Design the lid for the outer side of a robot's elbow drive. Behind it are a motor, a gear case and a cable bundle, all of which a fitter must reach.

Datum: the elbow axis, measured outward from the upper arm's tube axis. The joint is a plane that crosses the elbow axis 8 mm out and leans 33° from upright, its top toward the arm's inner side. The opening's rim is about 130 × 186 mm over its outside. In that plane, from the elbow axis, the M4 threads lie at (±36, 71) and (±32.5, −86.5). The gasket takes 0.8 mm.

The motor is 60 mm square. Its axis runs 34 mm above the elbow axis and its end stands 102 mm out; its sockets hang down to 3 mm below the elbow axis. Outward there is free room. Coolant mist and dust; 200 a year.

The motor stands far out of the joint, but only in the middle. A lid that deep all over would be bulky, so a shallow shell continues the arm's outline, and a round-cornered dome 99 mm wide rises from it over the motor and ends about 111 mm out. The dome's middle lies 18.5 mm above the elbow axis, lower than the motor's, which makes room for the sockets and their cables underneath. Its top is raised slightly, so that the cored inside clears the motor by 2.5 to 3 mm.

This double-curved shape is sand cast in A356 with 3.5 mm walls. It is parted on its middle, and the open side forms the core's print. A 7 mm blend joins dome and shell. The dome's end is flat, so a core that kept its curve would reach 108.5 mm out and leave a patch about 17 mm wide only 2.6 to 2.8 mm thick. The core therefore ends flat at 107.4 mm, which leaves 3.5 to 3.9 mm of wall there and 5.4 mm to the motor's end.

Posts inside carry the four M4 × 10 screws. The seats of the upper two run out to the edge. The joint is faced flat for the gasket, then the part is drilled and painted.

The part in CadQuery (millimetres):

```python
"""Head cover. The outer side of the arm head, with a dome over the J3 motor."""

import math
import cadquery as cq

DRAFT = 1.1
GASKET = 0.8
COVER_WALL = 3.5
HEAD = [(-127, 58.5, 58.5, 58.5, 2), (-110, 58.5, 58.5, 58.5, 2), (-94, 59.5, 57, 60.5, 2.3), (-76, 62, 54, 63.5, 3), (-50, 64, 52, 65.5, 3.7), (-10, 64, 50, 64.5, 4), (30, 63, 50, 61, 4),
        (50, 61, 50, 54, 4), (62, 57, 49, 44, 4), (70, 50, 46, 31, 4), (74.5, 42, 40, 13, 3.4)]
SEAM_Y, SEAM_SLANT = -8, 33  # the cover's joint crosses J3 here, and leans by this angle
HEAD_SCREWS = [(-36, 71), (36, 71), (-32.5, -86.5), (32.5, -86.5)]  # in the plane of that joint
DOME = [(-112, 12, 2.6), (-110.5, 27, 2.8), (-107, 39, 3), (-100, 45.5, 3), (-88, 48, 3), (-74, 49, 3), (-60, 49.5, 3), (-40, 48, 3)]  # y, half size, fullness
DOME_Z, DOME_BLEND = 18.5, 7
DOME_RISE = [6, 7, 6.5, 4.8, 3.5, 2.8, 2.3, 2.3]  # of its top in each row, so that the cored inside clears the J3 motor by 2.5 to 3
DOME_CORED = -107.4  # the core ends flat at this y, so that the dome's flat end keeps its wall
X, Y, Z = cq.Vector(1, 0, 0), cq.Vector(0, 1, 0), cq.Vector(0, 0, 1)
TAPER = math.tan(math.radians(DRAFT))


def polar(r, degrees):
    return r * math.cos(math.radians(degrees)), r * math.sin(math.radians(degrees))


def even(rows, count):
    """Rows at even steps, on curves that pass through the given ones and never overshoot them."""
    steps = [math.hypot(b[0] - a[0], max(abs(v - u) for u, v in zip(a[1:], b[1:]))) for a, b in zip(rows, rows[1:])]
    rates = [[(v - u) / h for u, v in zip(a, b)] for a, b, h in zip(rows, rows[1:], steps)]
    slopes = [rates[0], *([2 * p * q / (p + q) if p * q > 0 else 0 for p, q in zip(a, b)] for a, b in zip(rates, rates[1:])), rates[-1]]
    out = []
    for i in range(count):
        s, k = i * sum(steps) / (count - 1), 0
        while k < len(steps) - 1 and s > steps[k]:
            s, k = s - steps[k], k + 1
        t, h = s / steps[k], steps[k]
        out.append([(1 + 2 * t) * (1 - t) ** 2 * a + t * (1 - t) ** 2 * h * p + t * t * (3 - 2 * t) * b + t * t * (t - 1) * h * q for a, b, p, q in zip(rows[k], rows[k + 1], slopes[k], slopes[k + 1])])
    return out


def spaced(points, count):
    """So many points at even distances along a fine line of points, ends included."""
    run = [0]
    for a, b in zip(points, points[1:]):
        run.append(run[-1] + (b - a).Length)
    out, i = [points[0]], 0
    for k in range(1, count - 1):
        s = run[-1] * k / (count - 1)
        while run[i + 1] <= s:
            i += 1
        out.append(points[i] + (points[i + 1] - points[i]) * ((s - run[i]) / (run[i + 1] - run[i])))
    return [*out, points[-1]], run[-1]


def oval(plane, u0, u1, v0, v1, fullness=2, lean=0):
    """An outline from u0 to u1 and v0 to v1, widest at v = 0: 2 is an ellipse, 3 full, 6 nearly square. Its halves lean in, for draft."""
    u, a, edges = (u0 + u1) / 2, (u1 - u0) / 2, []
    for b in (v1, v0):
        turns = [k * math.pi / 200 for k in range(201)]
        rise = [math.sin(t) ** (2 / fullness) if 0 < k < 200 else 0 for k, t in enumerate(turns)]
        fine = [cq.Vector(u + (a - lean * abs(b) * r) * math.copysign(abs(math.cos(t)) ** (2 / fullness), math.cos(t)), b * r, 0) for t, r in zip(turns, rise)]
        points, length = spaced(fine, 15)
        ways = [cq.Vector(-lean * abs(b), way * b, 0).normalized() * (length / 14) for way in (1, -1)]
        edges.append(cq.Edge.makeSpline(points, tangents=ways, parameters=list(range(15)), scale=False))
    return cq.Wire.assembleEdges(edges).moved(cq.Location(plane))


def lofted(outline, rows, count=16):
    """A smooth solid through the outlines that the rows give."""
    return cq.Workplane(obj=cq.Solid.makeLoft([outline(*row) for row in even(rows, count)]))


def drafted(origin, normal, size=700):
    """All beyond a ridge that lies in the parting, and falls away from it for the pattern to draw along x."""
    return (
        cq.Workplane(cq.Plane(origin, X, X.cross(normal)))
        .polyline([(0, 0), (size / 2, -TAPER * size / 2), (size / 2, size), (-size / 2, size), (-size / 2, -TAPER * size / 2)])
        .close()
        .extrude(size / 2, both=True)
    )


SEAM = cq.Plane((0, SEAM_Y, 0), (1, 0, 0), (0, *polar(1, 180 - SEAM_SLANT)))
SCREW_CLEARANCE, SCREW_GRIP = 4.5, 3.5  # M4
COVER_SPOT = 8


def below_seam(offset, size=700):
    """All that lies below the joint, moved by this offset."""
    return cq.Workplane(SEAM).workplane(offset=offset).rect(size, size).extrude(-size)


def posts(d, below, above):
    """Bosses round the screw holes, with a tapered end below."""
    post = (
        cq.Workplane("XZ")
        .polyline([(0, -below - d / 4), (d / 4, -below - d / 4), (d / 2, -below), (d / 2, above), (0, above)])
        .close()
        .revolve(360, (0, 0, 0), (0, 1, 0))
        .val()
    )
    return cq.Workplane(SEAM).pushPoints(HEAD_SCREWS).eachpoint(lambda loc: post.moved(loc), useLocalCoordinates=True)


def head_body(wall=0):
    rows = [(z - wall * min(1, max(0, z - 30) / 40), outer - wall, inner - wall, half - wall * (1 if z < 65 else 0.5), full) for z, outer, inner, half, full in HEAD]
    return lofted(lambda z, outer, inner, half, full: oval(cq.Plane((0, 0, z), Y, Z), -outer, inner, -half, half, full, TAPER * min(1.5, full - 2)), rows, 22)


def dome(wall=0):
    rows = [(*row, rise) for row, rise in zip(DOME, DOME_RISE)]
    return lofted(lambda y, h, full, rise: oval(cq.Plane((0, y + wall * min(1, (50 - h) / 15), DOME_Z), X, -Y), wall - h, h - wall, wall - h, h + rise - wall, full), rows, 16)


def at_dome_foot(edge):
    """The joint of dome and head runs in all three directions; every other edge lies flat in a main plane."""
    box = edge.BoundingBox()
    return min(box.xlen, box.ylen, box.zlen) > 0.5


def head_cover_skin():
    return (
        head_body()
        .union(dome())
        .edges()
        .filter(at_dome_foot)
        .fillet(DOME_BLEND)
        .cut(drafted((0, DOME[0][0] + 0.7, 0), -Y))
        .cut(drafted((0, 0, HEAD[-1][0] - 0.1), Z))
        .cut(drafted(SEAM.toWorldCoords((0, 0, -20)), -SEAM.zDir))
    )


def head_cover_room():
    return (
        head_body(COVER_WALL)
        .union(dome(COVER_WALL))
        .cut(posts(11, 4, 30))
        .cut(below_seam(-10))
        .cut(cq.Workplane("XZ", origin=(0, DOME_CORED, 0)).rect(700, 700).extrude(700))
    )


cover = head_cover_skin().cut(head_cover_room()).cut(below_seam(GASKET))

# clearance holes, with a counterbore for the heads
cover = cover.cut(cq.Workplane(SEAM).workplane(offset=-0.5).pushPoints(HEAD_SCREWS).circle(SCREW_CLEARANCE / 2).extrude(SCREW_GRIP + 1))
cover = cover.cut(cq.Workplane(SEAM).workplane(offset=SCREW_GRIP).pushPoints(HEAD_SCREWS).circle(COVER_SPOT / 2).extrude(80))

# the seats of the upper screws run out to the edge
for x, y in HEAD_SCREWS[:2]:
    notch = (
        cq.Workplane(SEAM)
        .workplane(offset=SCREW_GRIP)
        .center(1.075 * x, 1.075 * y)
        .slot2D(0.15 * math.hypot(x, y) + COVER_SPOT, COVER_SPOT, math.degrees(math.atan2(y, x)))
        .extrude(30 - SCREW_GRIP)
    )
    cover = cover.cut(notch)

result = cover
```
